Four of these per machine, 48 a year, hold the arms of a pallet guide at the right height above a conveyor's side rail. With the top of the rail's flange as datum, the arm's flat underside lies 41.8 mm up; one M8 bolt passes through arm, block and flange, 20 mm from the back of the rail's web, on a flange 44.45 mm wide whose web side must stay flush for the rollers. A leaning pallet pushes the guide sideways with up to 196 N per arm, 56 mm above the flange.

This is a spacer under a clamping bolt, so it needs two square ends, a hole and a wide footing. The bolt stands 20 mm from the web's back, which allows a half-width of 20 mm at most. Stock 38.1 mm square bar in S235 has 19 mm and just fits.

The push tips the block with 196 N x 56 mm = 11 N m. Over a 19 mm half-width the bolt must hold 580 N, a small part of what an M8 gives when tightened.

Each block is sawn 41.8 mm long and drilled 9 mm through. A tube would be lighter, but solid bar needs no welded ends and can't crush under the bolt.

The model, in build123d:

```python
"""Guide block."""

from build123d import *

T5 = 4.76
T10 = 9.53
CLEAR = {4: 4.5, 5: 5.5, 6: 6.6, 8: 9, 10: 11, 12: 13.5, 16: 17}
RAIL_H = 88.9
RAIL_Z = 445
RAIL_TOP = RAIL_Z + RAIL_H
GUIDE_TOP = 590
GUIDE_BLOCK = 38.1
GUIDE_ARM_Z = GUIDE_TOP - T5 - T10
UP = (Align.CENTER, Align.CENTER, Align.MIN)
side = GUIDE_BLOCK
height = GUIDE_ARM_Z - RAIL_TOP

with BuildPart() as piece:
    Box(side, side, height, align=UP)
    Hole(CLEAR[8] / 2)

result = piece.part
```
